Where each leg of a U-shaped tube bundle begins its bend, a plate holds 91 PFA tubes of 3.2 ± 0.05 mm apart, so that a hot acid bath can flow between them. The tubes lean 31° from square to the plate, along its length, and cross its mid-plane in eleven rows 4.8 mm apart; from the plate's centre, the middle row has eleven tubes at 7.7 mm pitch, and each row further out has one fewer and is centred. It must hold its place on the tubes against its own weight and stand at least 15 mm past them lengthwise and 3 mm past the outer rows, to keep them off the tank, and the yearly need is 2,000.

The slant sets the openings. Through a 4 mm plate, a 3.2 mm tube at 31° sweeps 3.2 / cos 31° + 4 × tan 31° = 6.1 mm along the row, but only its own diameter across it. Slots of 6.2 × 3.4 mm pass it and leave webs of 1.5 mm. Round 6.2 mm holes would run into each other between the rows.

Six corner tubes get 3.1 mm round holes instead, drilled along the tube's own direction. These are tight and hold the plate by friction.

The plate is PTFE sheet, which stands the acids and is soft against the tubes. It is milled, so it needs no mould. At 128 × 60 mm it reaches more than 20 mm past the end tubes and 4.4 mm past the outer rows.

CAD program (CadQuery, mm):

```python
"""Bend spacer."""

import cadquery as cq

ROWS = "ABCDEF"
RINGS = len(ROWS) - 1
ALL_TUBES = [(row, place) for row in range(RINGS + 1) for place in range(1, 2 * RINGS + 2 - row)]


class Station:
    def __init__(self, x, y, heading, turn, pitch, rise):
        self.x, self.y = x, y
        self.heading, self.turn = heading, turn
        self.pitch, self.rise = pitch, rise


ROW_RISE = 4.8
BEND = Station(-488, 111, 17, 48, 7.7, ROW_RISE)
SPACER_H = 60
SPACER_T = 4
SPACER_CORNER = 1
BEND_L = 128
BEND_SLOT = (6.2, 3.4)  # the tubes cross this plate aslant
GRIP_HOLE = 3.1
CORNER_TUBES = [(0, 1), (0, 2 * RINGS + 1), (RINGS, 1), (RINGS, RINGS + 1)]
FREE_TUBES = [tube for tube in ALL_TUBES if tube not in CORNER_TUBES]


def hole(station, row, place):
    """Where a tube crosses a station: outward and upward of the bundle's middle."""
    return (place - 1 - RINGS + row / 2) * station.pitch, row * station.rise


def hole_field(station, tubes=ALL_TUBES):
    upper = [hole(station, *tube) for tube in tubes]
    return upper + [(out, -up) for out, up in upper if up]


def skew(station):
    """How far from square the tubes cross a plate."""
    return station.heading - station.turn


def spacer(station, length, holes):
    plate = cq.Workplane("XY").box(length, SPACER_H, SPACER_T).edges("|Z").fillet(SPACER_CORNER)
    grip = (
        cq.Workplane("XY")
        .cylinder(5 * SPACER_T, GRIP_HOLE / 2)
        .rotate((0, 0, 0), (0, 1, 0), skew(station))
    )
    grips = cq.Workplane("XY").pushPoints(hole_field(station, CORNER_TUBES)).eachpoint(grip.val())
    return plate.cut(holes).cut(grips)


holes = (
    cq.Workplane("XY")
    .pushPoints(hole_field(BEND, FREE_TUBES))
    .slot2D(*BEND_SLOT)
    .extrude(SPACER_T, both=True)
)

result = spacer(BEND, BEND_L, holes)
```
